- One of two identical jaws of a pocket nail clipper, set face to face. They cut the nail, and they must also spring open by themselves; there is no other spring.
- Datum: x from the cutting edge towards the tail, z from the plane where the two tails meet.
- Twin jaw: lies flat against this one and is joined to it from x = 57 back.
- Edge: at z = 1.5 when open, at least 12 mm wide, 300 N when cutting.
- Pin: 4.4 mm shank at x = 8, turning freely. Its flat 8.2 mm head bears on the outer face at z = 5.3 and pulls with 450 N.
- Lever, on the other jaw of the pair: a flat nose rests on that same face, and a cam presses at x = 13 with 490 N.
- Rivet: 4.8 mm shank at x = 74.7, with 6.2 mm rims.
- Pocket: 90 mm long, 20 mm wide.
- Wet use, rinsed. 1,000,000 a year.

The jaw has to be both blade and spring, so I make it from 1.6 mm stainless 420, stamped in a progressive die and hardened. Bending over the 49 mm from root to pin, it gives about 26 N/mm. At the root, cutting puts (450 × 49 − 300 × 57) / 5.96 = 830 MPa on it, against a yield near 1,500.

From the root it rises at 4.8° to a level land, which gives the pin's head and the lever's nose a flat seat. That is the jaw as the fitted pin and lever hold it open. Stamped to that shape, it would not press on them at all, so the die bends the root 1.5° further, to 6.3°. The program draws this free jaw, with its edge at z = 3.0; pulled in by 1.28 mm at the pin, it presses with about 33 N. The lip then turns down 60° with a 2.4 mm inside radius. The 6 mm pin hole starts one thickness behind that bend. That is less than the usual two, so the die pierces the hole after bending the lip, which would otherwise distort it.

The edge is ground last: upright in front and bevelled inside to a 40° wedge, 14 mm wide between chamfered corners. The strip tapers from 16 mm to 13.2 mm, and 2.8 mm of metal remains behind the 5 mm rivet hole.

CAD program (FreeCAD, mm):

```python
"""Jaw, drawn free. The sizes are those of the jaw as the fitted pin and lever hold it open, narrower by PRELOAD."""

import FreeCAD as App
import Part
from FreeCAD import Vector
from math import cos, radians, sin, tan

JAW_SHEET = 1.6
JAW_LENGTH, JAW_FRONT, JAW_TAIL = 80, 16, 13.2
TAIL_CROWN, TAIL_CORNER = 1.3, 2
ROOT_X, ROOT_RADIUS, SPREAD = 57, 6, 4.8  # the jaws part here, each by this angle
LAND_X = 12.5  # from here to the lip the jaw is level: a flat seat for the pin's head and the lever's nose
PRELOAD = 1.5  # degrees that a free jaw stands wider
GAP, LIP_ANGLE, LIP_RADIUS = 3, 60, 2.4
WEDGE, EDGE_STOCK = 40, 0.2  # the edge is ground upright in front and bevelled inside, which takes this stock off its height
EDGE_WIDTH = 14  # between the ground corners
HOLE_X, PIN_HOLE = 7.4, 6
RIVET_X, RIVET_HOLE = 74.7, 5
LAND_Z = (ROOT_X - LAND_X) * tan(radians(SPREAD))
KNEE_X = (LAND_Z - GAP / 2 + EDGE_STOCK) / tan(radians(LIP_ANGLE))


def crowned_strip(half, length, corner):
    """A solid, 2 * LAND_Z high, on a symmetric outline through the points of one side, closed by an arc at x = length."""
    sides = [Vector(x, -y, 0) for x, y in half[::-1]] + [Vector(x, y, 0) for x, y in half]
    crown = Part.Arc(sides[-1], Vector(length, 0, 0), sides[0]).toShape()
    outline = Part.Wire(Part.makePolygon(sides).Edges + [crown])
    strip = Part.Face(outline).extrude(Vector(0, 0, 2 * LAND_Z))
    corners = [e for e in strip.Edges if e.BoundBox.ZLength > LAND_Z and e.CenterOfMass.x > length / 2]
    return strip.makeFillet(corner, corners)


def jaw_outline():
    return crowned_strip([(0, JAW_FRONT / 2), (JAW_LENGTH - TAIL_CROWN, JAW_TAIL / 2)], JAW_LENGTH, TAIL_CORNER)


def profile_point(x, z):
    return Vector(x, -JAW_FRONT, z)


def bend(x, z, radius, slope, next_slope):
    """The two ends of the arc that rounds the corner at x, z between two slopes, and its middle between them."""
    setback = radius * tan(radians(abs(next_slope - slope) / 2))
    a, b = radians(slope), radians(next_slope)
    middle = (a + b) / 2
    side = radius if next_slope > slope else -radius
    start_x, start_z = x - setback * cos(a), z - setback * sin(a)
    return (
        profile_point(start_x, start_z),
        profile_point(start_x + side * (sin(middle) - sin(a)), start_z + side * (cos(a) - cos(middle))),
        profile_point(x + setback * cos(b), z + setback * sin(b)),
    )


# the bends on the lower and upper side of the sheet, from the lip to the tail
# the front lies as held and the tail is bent up by PRELOAD; at the end the whole jaw is turned until the tail is level
lip_shift = JAW_SHEET * tan(radians(LIP_ANGLE / 2))
land_shift = JAW_SHEET * tan(radians(SPREAD / 2))
root_lean = radians((SPREAD - PRELOAD) / 2)
root_mitre = JAW_SHEET / cos(radians((SPREAD + PRELOAD) / 2))
lower = [
    bend(KNEE_X, LAND_Z, LIP_RADIUS, LIP_ANGLE, 0),
    bend(LAND_X, LAND_Z, ROOT_RADIUS, 0, -SPREAD),
    bend(ROOT_X, 0, ROOT_RADIUS + JAW_SHEET, -SPREAD, PRELOAD),
]
upper = [
    bend(KNEE_X - lip_shift, LAND_Z + JAW_SHEET, LIP_RADIUS + JAW_SHEET, LIP_ANGLE, 0),
    bend(LAND_X + land_shift, LAND_Z + JAW_SHEET, ROOT_RADIUS + JAW_SHEET, 0, -SPREAD),
    bend(ROOT_X + root_mitre * sin(root_lean), root_mitre * cos(root_lean), ROOT_RADIUS, -SPREAD, PRELOAD),
]
stock = -JAW_SHEET, LAND_Z - (KNEE_X + JAW_SHEET) * tan(radians(LIP_ANGLE))
end = JAW_LENGTH + JAW_SHEET  # the plan trims both ends
tail_rise = (end - ROOT_X) * tan(radians(PRELOAD))

profile = []
last = profile_point(*stock)
for start, middle, finish in lower:
    profile += [Part.LineSegment(last, start).toShape(), Part.Arc(start, middle, finish).toShape()]
    last = finish
for point in (
    profile_point(end, tail_rise),
    profile_point(end, tail_rise + JAW_SHEET / cos(radians(PRELOAD))),
):
    profile.append(Part.LineSegment(last, point).toShape())
    last = point
for start, middle, finish in reversed(upper):
    profile += [Part.LineSegment(last, finish).toShape(), Part.Arc(finish, middle, start).toShape()]
    last = start
for point in (
    profile_point(stock[0], stock[1] + JAW_SHEET / cos(radians(LIP_ANGLE))),
    profile_point(*stock),
):
    profile.append(Part.LineSegment(last, point).toShape())
    last = point
sheet = Part.Face(Part.Wire(profile)).extrude(Vector(0, 2 * JAW_FRONT, 0))

bevel = (
    Part.makeBox(GAP, 2 * JAW_FRONT, GAP, Vector(-GAP / 2, -JAW_FRONT, -GAP))
    .rotated(Vector(0, 0, 0), Vector(0, 1, 0), WEDGE - 90)
    .translated(Vector(0, 0, GAP / 2))
)

plan = jaw_outline()
front_corners = [e for e in plan.Edges if e.BoundBox.ZLength > LAND_Z and e.CenterOfMass.x < JAW_LENGTH / 2]
plan = plan.makeChamfer((JAW_FRONT - EDGE_WIDTH) / 2, front_corners)
plan = plan.cut(Part.makeCylinder(PIN_HOLE / 2, 2 * LAND_Z, Vector(HOLE_X, 0, 0)))

# the rivet's hole is square to the tail, so it is cut once the tail is level
rivet_hole = Part.makeCylinder(RIVET_HOLE / 2, 4 * JAW_SHEET, Vector(RIVET_X, 0, -2 * JAW_SHEET))

result = (
    sheet.cut(bevel).common(plan)
    .rotated(Vector(ROOT_X, 0, 0), Vector(0, 1, 0), PRELOAD)
    .cut(rivet_hole)
)
Part.show(result)
```
